- 200 a year, two in each cart. Each ties the lower edge of an ABS rear panel to the chassis floor.
- Datum: the screw's nominal centre on the floor's top face, x to the rear.
- Floor: 3 mm thick, ending at x = 8 mm. Its slot lets a 4.2 mm thread-forming screw, 16 mm long, come up from below and shift 1.5 mm along x.
- Panel: its inner face leans 19.3 degrees, outward going up. It is at x = 20 mm, measured 8 mm above the floor.
- The panel is set by its seams, and the block must follow it.
- Room: 30 mm ahead of the screw, 30 mm above the floor.
- Load: a 50 N pull on the panel's edge. Wet shoes and mops.

This is a short length of square bar with one slanted end, and I see no reason to make it anything else. Sawing 16 x 16 mm ABS bar and drilling one hole costs next to nothing and needs no tool. ABS also matches the panel, so both take the same adhesive and expand alike.

The slanted cut is 19.3 degrees, the panel's own lean. It gives a bonding face of about 270 mm², so a 50 N pull means 0.2 MPa.

At mid-height the block is 28 mm long. The 3.3 mm pilot hole is 8 mm from the square end and 20 mm from the slanted one, so the block bridges from the floor's edge to the panel. The screw has 13 mm of thread in it.

In use, the block is screwed down loosely at the front of its slot, and its slanted end is spread with adhesive. Once the panel is set by its seams, the block is slid back until it meets the panel, tightened, and left to cure where it stands.

CAD program (CadQuery, mm):

```python
"""Tail block."""

import math
import cadquery as cq

SKIRT_Z = 80
TAIL_FLAT, TAIL_TUCK = (160, 295), (28, 6)  # upright part of the rear cover, and how far it draws in below and above
BLOCK = 16
PILOT = 3.3
SKIRT_BLOCK_L = 28
TAIL_BLOCK_AT = 20


def tan(degrees):
    return math.tan(math.radians(degrees))


TAIL_LEAN = math.degrees(math.atan2(TAIL_TUCK[0], TAIL_FLAT[0] - SKIRT_Z))
length = SKIRT_BLOCK_L
hole_at = TAIL_BLOCK_AT
lean = TAIL_LEAN
hole = PILOT

d = BLOCK / 2 * tan(lean)
block = (
    cq.Workplane("XZ")
    .polyline([(hole_at - length, 0), (hole_at - d, 0), (hole_at + d, BLOCK), (hole_at - length, BLOCK)])
    .close()
    .extrude(BLOCK / 2, both=True)
    .faces("<Z")
    .workplane(origin=(0, 0, 0))
    .hole(hole)
)

result = block
```
